The base is the fixed foot of a welding robot arm. It carries the turning joint and takes in the cables. Datum: mounting face z = 0, turning axis x = y = 0, rear toward +x.

- Stand: four M16 bolts on a 270 mm square; two 12 mm dowels at y = ±125.
- Reducer: its fixed face, 118 mm across, rests at z = 91. Nine M10 screws on an 84 mm circle enter from below.
- The turning part starts at z = 134, or at z = 99 inside 80 mm radius. Its screw heads hang to z = 126 out to 95 mm radius, and its cable clip to z = 125 near 110 mm.
- An 18 mm cable bundle rolls round the reducer at 110 mm radius.
- Connector panel: 243 × 110 mm, upright at x = 244, centred on z = 66.
- Stop pin: 22 mm, at x = −171.5. It takes 12 kN sideways at z = 142, then bends.
- Loads: 1.2 kN down, 1,000 N m tilting, 1,000 N m about the axis.
- Indoors, with weld spatter. 300 a year.

The reducer needs a stiff column in the middle, with a free ring round it for the rolling cables. That is a drum inside a drum with a box behind, so I cast it in ductile iron with sand cores and machine only the seats.

The drum is 294 mm across and 132 mm high, which leaves 2 mm between its rim and the turning part. Its wall is 11 mm at the rim. The cable room reaches out to 136 mm radius, so a bundle rolling at 110 mm has space on both sides. The column is hollow from below, and a 20 mm floor under the reducer takes the M10 screws.

Four feet spread to the M16 bolts and are 22 mm thick there. The stop pin gets a buttress at the front with a socket 60 mm deep, its mouth at z = 92. At 12 kN the pressure in the socket peaks near 80 MPa. The rear box stays open until the panel closes it, so the wiring is laid by hand.

The part in CadQuery (millimetres):

```python
"""Base."""

import math
import cadquery as cq

STOCK, DRAFT, LEAD_IN = 3, 1.5, 0.5  # machining stock and draft of castings; chamfer of seats
PITCH = {3: 0.5, 4: 0.7, 5: 0.8, 6: 1, 8: 1.25, 10: 1.5, 12: 1.75, 16: 2}
CLEAR = {3: 3.4, 4: 4.5, 5: 5.5, 6: 6.6, 8: 9, 10: 11, 16: 18}
WAYS = {"+X": (1, 0, 0), "-X": (-1, 0, 0), "+Y": (0, 1, 0), "-Y": (0, -1, 0), "+Z": (0, 0, 1), "-Z": (0, 0, -1)}


def on(way, x=0, y=0, z=0):
    """A place on a face that looks that way."""
    return cq.Location(cq.Plane(origin=(x, y, z), xDir=(0, 1, 0) if "X" in way else (1, 0, 0), normal=WAYS[way]))


def turned(angle):
    return cq.Location((0, 0, 0), (0, 0, 1), angle)


def ring(place, pcd, count, start=0):
    return [place * turned(start + 360 * k / count) * cq.Location((pcd / 2, 0, 0)) for k in range(count)]


def grid(place, wide, high=0):
    return [place * cq.Location((x, y, 0)) for x in sorted({-wide / 2, wide / 2}) for y in sorted({-high / 2, high / 2})]


def mirrored(points):
    """An outline from its half on one side of the first axis."""
    return [(p[0], -p[1], *p[2:]) for p in points if p[1]] + points[::-1]


def outline(points):
    """A polygon; a third number rounds that corner."""
    face = cq.Face.makeFromWires(cq.Wire.makePolygon([cq.Vector(p[0], p[1], 0) for p in points], close=True))
    for x, y, radius in (p for p in points if len(p) > 2):
        corner = min(face.Vertices(), key=lambda v: (v.Center() - cq.Vector(x, y, 0)).Length)
        face = face.fillet2D(radius, [corner])
    return cq.Sketch().face(face.outerWire())


def oblong(wide, high, corner):
    return cq.Sketch().rect(wide, high).vertices().fillet(corner)


def spin(profile):
    """Revolves a half section (r, z) about z."""
    return cq.Workplane("XZ").placeSketch(outline(profile)).revolve(360, (0, 0, 0), (0, 1, 0))


def draw(sketch, up, down, taper=DRAFT):
    """Extrudes a sketch on the parting both ways with draft."""
    return sketch.extrude(up, taper=taper).union(sketch.extrude(-down, taper=taper))


def placed(tool, places):
    return [tool.val().moved(place) for place in places]


def faced(place, wide, high, above=STOCK + 1):
    return placed(cq.Workplane().box(wide, high, above, centered=(True, True, False)), [place])


def pocket(places, wide, high, corner, depth=0, above=0):
    return placed(cq.Workplane(origin=(0, 0, -depth)).placeSketch(oblong(wide, high, corner)).extrude(depth + above), places)


def bored(places, d, depth=0, above=0):
    return placed(spin([(0, -depth), (d / 2, -depth), (d / 2, above), (0, above)]), places)


def seat(place, d, depth):
    """A fine bore with a lead-in chamfer."""
    r = d / 2
    return placed(spin([(0, -depth), (r, -depth), (r, -LEAD_IN), (r + LEAD_IN, 0), (0, 0)]), [place])


def drilled(places, d, depth):
    tip = -depth - d / 2 * math.tan(math.radians(20))
    return placed(spin([(0, tip), (d / 2, -depth), (d / 2, 0), (0, 0)]), places)


def tapped(places, m, depth):
    """A thread at its full diameter, and the deeper drill that opens it."""
    r, deep = round(m - PITCH[m], 2) / 2, depth + 2 * PITCH[m]
    tip = -deep - r * math.tan(math.radians(20))
    return placed(spin([(0, tip), (r, -deep), (r, -depth), (m / 2, -depth), (m / 2, 0), (0, 0)]), places)


RV42_OUT, RV42_OUT_PCD = 118, 84
CARRIER_SCREWS = 9
CLIP_ARM = 6.5
BUNDLE_D = 18

BOLT_SQUARE, FOOT_H, DOWEL_SPAN, DOWEL_D = 270, 22, 250, 12
DRUM_R, DRUM_H, BASE_PARTING, BOX_X, BOX_HALF, BOX_TOP, DATUM_Y = 147, 132, 11, 244, 124, 121, -157
DRUM = [(0, -60), (DRUM_R + 5.4, -60), (DRUM_R, DRUM_H + STOCK), (0, DRUM_H + STOCK)]
FOOT_ROWS = [(105, -88, 88, -40, 92, (2, 4), BASE_PARTING), (140, -68, 68, -40, 80, (2, 4), BASE_PARTING),
             (162, -50, 50, -40, 58, (2.2, 4), BASE_PARTING), (182, -39, 39, -40, 40, (3, 4), BASE_PARTING),
             (226, -35, 35, -40, 31, (4, 4), BASE_PARTING)]
CARRIER_Z, CARRIER_WALL = 91, 20
FOOT_BOLTS, DOWELS = grid(on("+Z"), BOLT_SQUARE, BOLT_SQUARE), grid(on("+Z"), 0, DOWEL_SPAN)
DATUM_SPAN = 98
DATUMS = grid(on("-Y", 0, DATUM_Y, 24), DATUM_SPAN)
DATUM_PITCH = 20
BOX_DRAFT = 1.1
PANEL = on("+X", BOX_X, 0, 66)
RIB_X, RIB_T, ROOM_R, ROOM_FLOOR = 96, 14, DRUM_R - 11, 18  # clip and earth screws stand on a rib that faces the open connector box
BASE_CLIP = on("+X", RIB_X, -34, 34) * turned(90)
EARTH_SPOTS = [(y, 50) for y in (-4, 18, 40)]
BASE_EARTHS = [on("+X", RIB_X + 3, y, z) for y, z in EARTH_SPOTS]
GLIDE_FROM = 90
GLIDE_ARC = 228
GLIDE_HOLES = [on("+Z", z=ROOM_FLOOR) * turned(GLIDE_FROM + angle) * cq.Location((84, 0, 0)) for angle in (8, GLIDE_ARC / 2, GLIDE_ARC - 8)]
DOG_X = 178
J1_STOP_X, J1_STOP_Z = -171.5, 92
J1_STOP = on("+Z", J1_STOP_X, 0, J1_STOP_Z)
J1_PIN_D = 22
J1_SOCKET = 60
J1_BOSS_R = 21
BASE_MARK = on("+Z", DOG_X + 5, 0, DRUM_H) * turned(90)
J1_OUTLET = on("-Z", z=CARRIER_Z - CARRIER_WALL)  # grease leaves under the reducer, inside the hollow column
FOOT_EARTH = on("-Y", 137, -167, 12)
J1_CARRIER = ring(on("-Z", z=CARRIER_Z - CARRIER_WALL), RV42_OUT_PCD, CARRIER_SCREWS)


def base_cuts():
    """All that is machined out of the casting."""
    return [
        *drilled(ring(on("+Z", z=20), 200, 3, 60), 8.5, 17),  # drain and clamping holes
        *faced(on("-Z", -10), 380, 360),  # mounting face
        *bored([on("-Z", z=CARRIER_Z - CARRIER_WALL)], 102, above=STOCK + 1),  # carrier screw face
        *drilled(J1_CARRIER, CLEAR[10], CARRIER_WALL + 1),  # carrier screws
        *bored([p * on("-Z") for p in DOWELS], DOWEL_D, 10),  # dowels
        *drilled([J1_OUTLET], 6.75, CARRIER_WALL + 1),  # grease way
        *tapped([J1_OUTLET], 8, 10),  # grease outlet
        *pocket([on("-Z", 0, DATUM_Y)], 56, 34, 10.5, 7),  # lever notch
        *faced(on("+Z", z=DRUM_H), 392, 310),  # rim
        *bored([J1_STOP], J1_PIN_D + 10, above=STOCK + 1),  # stop face
        *bored([J1_STOP], J1_PIN_D, J1_SOCKET + 1),  # stop pin
        *tapped(grid(BASE_MARK, 13), 3, 6),  # zero marks
        *bored([on("+Z", z=CARRIER_Z + 4)], 142, above=STOCK + 1),  # column top
        *seat(on("+Z", z=CARRIER_Z + 4), RV42_OUT, 4),  # carrier pilot
        *bored([p * on("+Z", z=FOOT_H) for p in FOOT_BOLTS], 42, above=34),  # bolt seats
        *drilled([p * on("-Z") for p in FOOT_BOLTS], CLEAR[16], FOOT_H + 1),  # foot bolts
        *faced(PANEL, 260, 120, above=6),  # panel face
        *tapped([*grid(PANEL, 232, 98), *grid(PANEL, 232), *grid(PANEL, 52, 100)], 4, 9),  # panel screws
        *bored(BASE_EARTHS, 13, above=STOCK + 1),  # earth seats
        *pocket(DATUMS, 44, 66, 10.5, above=STOCK + 1),  # datum pads
        *tapped([p for d in DATUMS for p in grid(d, 0, DATUM_PITCH)], 6, 11),  # datum screws
        *bored([FOOT_EARTH], 12, above=6),  # earth seat
        *tapped([FOOT_EARTH], 5, 10),  # outer earth
        *tapped([BASE_CLIP * cq.Location((BUNDLE_D / 2 + CLIP_ARM, 0, 0))], 5, 10),  # harness clip
        *tapped(BASE_EARTHS, 5, 10),  # inner earth
        *tapped(GLIDE_HOLES, 4, 8),  # glide sheet
    ]


def even(rows, count):
    """Rows at even steps, on curves that pass through the given ones and never overshoot them."""
    steps = [math.hypot(b[0] - a[0], max(abs(v - u) for u, v in zip(a[1:5], b[1:5]))) for a, b in zip(rows, rows[1:])]
    rates = [[(v - u) / h for u, v in zip(a, b)] for a, b, h in zip(rows, rows[1:], steps)]
    slopes = [rates[0], *([2 * p * q / (p + q) if p * q > 0 else 0 for p, q in zip(a, b)] for a, b in zip(rates, rates[1:])), rates[-1]]
    out = []
    for i in range(count):
        s, k = i * sum(steps) / (count - 1), 0
        while k < len(steps) - 1 and s > steps[k]:
            s, k = s - steps[k], k + 1
        t, h = s / steps[k], steps[k]
        out.append([(1 + 2 * t) * (1 - t) ** 2 * a + t * (1 - t) ** 2 * h * p + t * t * (3 - 2 * t) * b + t * t * (t - 1) * h * q
                    for a, b, p, q in zip(rows[k], rows[k + 1], slopes[k], slopes[k + 1])])
    return out


def oval(x, y0, y1, z0, z1, above, below, mid, spans):
    """A full oval across X whose halves lean in from the parting at mid."""
    y, half, edges = (y0 + y1) / 2, (y1 - y0) / 2, []
    for high, power in ((z1 - mid, above), (z0 - mid, below)):
        lean = min(math.tan(math.radians(DRAFT)) * abs(high) * min(power - 2, 1), 0.6 * half)
        turns = [k * math.pi / 200 for k in range(201)]
        rise = [math.sin(t) ** (2 / power) if 0 < k < 200 else 0 for k, t in enumerate(turns)]
        fine = [cq.Vector(x, y + (half - lean * r) * math.copysign(abs(math.cos(t)) ** (2 / power), math.cos(t)), mid + high * r) for t, r in zip(turns, rise)]
        run = [0]
        for a, b in zip(fine, fine[1:]):
            run.append(run[-1] + (b - a).Length)
        points = [fine[0]]
        for k in range(1, spans):
            s = run[-1] * k / spans
            i = sum(r <= s for r in run) - 1
            points.append(fine[i] + (fine[i + 1] - fine[i]) * ((s - run[i]) / (run[i + 1] - run[i])))
        points.append(fine[-1])
        ways = [cq.Vector(0, -lean, way * high).normalized() * (run[-1] / spans) for way in (1, -1)]
        edges.append(cq.Edge.makeSpline(points, ways, parameters=list(range(spans + 1)), scale=False))
    return cq.Wire.assembleEdges(edges)


def sculpted(rows, barrel, count, spans=12):
    """A smooth solid along X through rows (x, y0, y1, z0, z1, fullness, parting), closed by a barrel about z."""
    *rows, (x, y0, y1, z0, z1, *rest, mid) = [(*r[:5], *r[5], r[6]) for r in rows]
    y = (y0 + y1) / 2
    for f in (1, 0.99, 0.97, 0.93, 0.87, 0.8, 0.7, 0.6, 0.5, 0.4, 0.3, 0.2, 0.12):
        g = 1 - 0.3 * (1 - f) ** 4
        rows.append((x - barrel * (1 - math.sqrt(1 - f * f)), y + (y0 - y) * f, y + (y1 - y) * f, mid + (z0 - mid) * g, mid + (z1 - mid) * g, *rest, mid))
    return cq.Solid.makeLoft([oval(*row, spans) for row in even(rows, count)])


def above_parting(part):
    return part.split(cq.Face.makePlane(1000, 1000, (0, 0, BASE_PARTING), (0, 0, 1))).solids(">Z")


def off_axis(edge):
    """How far the middle of an edge is from the z axis."""
    middle = edge.positionAt(0.5)
    return math.hypot(middle.x, middle.y)


def connector_box():
    """The box, blended into the drum, from the parting up."""
    box = (
        cq.Workplane(origin=(0, 0, BASE_PARTING))
        .placeSketch(outline(mirrored([(50, 84), (166, BOX_HALF, 14), (BOX_X + 5, BOX_HALF)])))
        .extrude(BOX_TOP - BASE_PARTING, taper=BOX_DRAFT)
        .faces(">Z").edges().filter(lambda e: abs(e.Center().y) > 90).fillet(10)
        .union(spin(DRUM))
    )
    return (
        above_parting(box).edges()
        .filter(lambda e: BASE_PARTING + 1 < e.Center().z < BOX_TOP + 1 and off_axis(e) < DRUM_R + 4)
        .fillet(8)
    )


def base_skin():
    top = DRUM_H + STOCK
    foot = sculpted(FOOT_ROWS, 35, 20)
    skin = (
        spin(DRUM)
        .union(cq.Workplane().newObject([foot.moved(turned(45 + 90 * k)) for k in range(4)]))
        .edges().filter(lambda e: e.geomType() not in ("LINE", "CIRCLE") and off_axis(e) < DRUM_R + 8)
        .fillet(16)
    )
    skin = above_parting(skin)
    sole = skin.faces("<Z").val().outerWire()
    lower = sole.translate(cq.Vector(0, 0, -BASE_PARTING)).scale(0.997).translate(cq.Vector(0, 0, -STOCK))
    skin = skin.union(cq.Workplane(obj=cq.Solid.makeLoft([sole, lower], True))).union(connector_box())

    parting = cq.Workplane(origin=(0, 0, BASE_PARTING))
    datums = parting.pushPoints([(x, DATUM_Y - STOCK + 18) for x in (-DATUM_SPAN / 2, DATUM_SPAN / 2)]).placeSketch(oblong(30, 36, 4))
    skin = skin.union(draw(datums, 35, BASE_PARTING + STOCK))
    # pad of the zero mark
    skin = skin.union(cq.Workplane(origin=(164, 0, BOX_TOP - 1)).placeSketch(oblong(56, 28, 5)).extrude(top - BOX_TOP, taper=6))
    # buttress of the J1 stop
    boss = (
        cq.Workplane(origin=(J1_STOP_X - J1_BOSS_R * math.sqrt(2), 0, BASE_PARTING))
        .placeSketch(outline(mirrored([(0, 0, J1_BOSS_R), (70, 70)])))
    )
    return skin.union(draw(boss, J1_STOP_Z + STOCK - BASE_PARTING, BASE_PARTING + STOCK, taper=1.1))


def base_room():
    """The ring in which the harness rolls, and the connector box"""
    column = CARRIER_Z + 4 + STOCK
    under = CARRIER_Z - CARRIER_WALL - STOCK
    box = cq.Workplane(origin=(0, 0, 21)).placeSketch(outline(mirrored([(80, 78), (170, 110, 10), (BOX_X + 20, 110)]))).extrude(90)
    rib = cq.Workplane(origin=(RIB_X - RIB_T / 2, 0, ROOM_FLOOR - 1)).placeSketch(oblong(RIB_T, 104, 5)).extrude(43)
    earths = cq.Workplane("YZ", origin=(RIB_X + 3 - 8, 0, 0)).pushPoints(EARTH_SPOTS).circle(13 / 2).extrude(8 + STOCK, taper=4)
    hollow = spin([(0, -30), (110, -30), (114, -STOCK), (112, 6, 3), (58, 6, 6), (55, under, 3), (0, under)])
    return (
        spin([(0, column), (66, column), (69, ROOM_FLOOR, 6), (ROOM_R, ROOM_FLOOR, 6), (ROOM_R, DRUM_H + STOCK), (ROOM_R - 3, DRUM_H + 35), (0, DRUM_H + 35)])
        .union(box)
        .cut(rib)
        .edges(cq.selectors.BoxSelector((RIB_X - RIB_T - 1, -53, ROOM_FLOOR - 0.5), (RIB_X + 1, 53, ROOM_FLOOR + 0.5)))
        .fillet(2.5)
        .cut(earths)
        .union(hollow)
    )


result = base_skin().cut(base_room()).cut(cq.Workplane().newObject(base_cuts()))
```
